Insulation for the two sides of an incubator's warm water tank, laid two deep on each side. Heights are from the ground, depths from the cabinet's face.

- Tank side: 537 mm deep, ending at 539.9 mm; from 82.8 to 822.2 mm high.
- From the tank's side to the cabinet's wall there are 29.1 mm. The tank is lowered into the cabinet with its insulation in place.
- Screw tips behind the cabinet's front flange reach 8 mm deep.
- The base's side flange ends at 53 mm high; a deck starts at 852.8 mm.
- Other layers, 24 mm thick together, lie above and below the tank. Their side edges should be covered too.
- With water at 37 °C and the room at 20 °C, each side may lose about 12 W.
- Dry, up to 55 °C.
- Four per cabinet, 12,000 a year.

Each side of the tank has 0.40 m². Felt conducts about 0.04 W/mK, so two plies of 12 mm lose 0.40 x 17 x 0.04 / 0.024 = 11 W. A single ply would lose twice that and miss the limit. Thicker plies would use up the 5 mm that remain beside the cabinet wall, which the tank needs when it is lowered in.

The blanket is a plain rectangle, 525.9 x 779.4 mm, knife-cut from felt sheet. It stands 20 mm past the tank at top and bottom and so covers most of the edges of the layers there; otherwise heat would leave through the corners. About 10 mm stay free to the base's flange and to the deck.

Its rear edge is level with the tank's back. The front edge starts 14 mm behind the cabinet's face, 6 mm clear of the screw tips. With no holes or handed corners, the same piece serves all four places.

CAD program (CadQuery, mm):

```python
"""Side blanket, drawn lying flat: x runs along the cabinet's depth, y along its height, z through the ply.

The origin is the middle of one face, 277 mm behind the cabinet's face and 452.5 mm above the ground.
"""

import cadquery as cq

SHEET = 1.2
ROOM_H = 681
ROOM_D = 508
LINER = 1
FRONT_WALL = 1.5
PANEL = SHEET + FRONT_WALL
WATER = 27
PLY = 12
ROOM_BACK = PANEL + ROOM_D + LINER
TANK_H = ROOM_H + 2 * (LINER + WATER + SHEET)
TANK_BACK = ROOM_BACK + WATER + SHEET

width = TANK_BACK - 14
height = TANK_H + 4 * PLY - 8
radius = 3

result = (
    cq.Workplane("XY")
    .rect(width, height)
    .extrude(PLY)
    .edges("|Z")
    .fillet(radius)
)
```
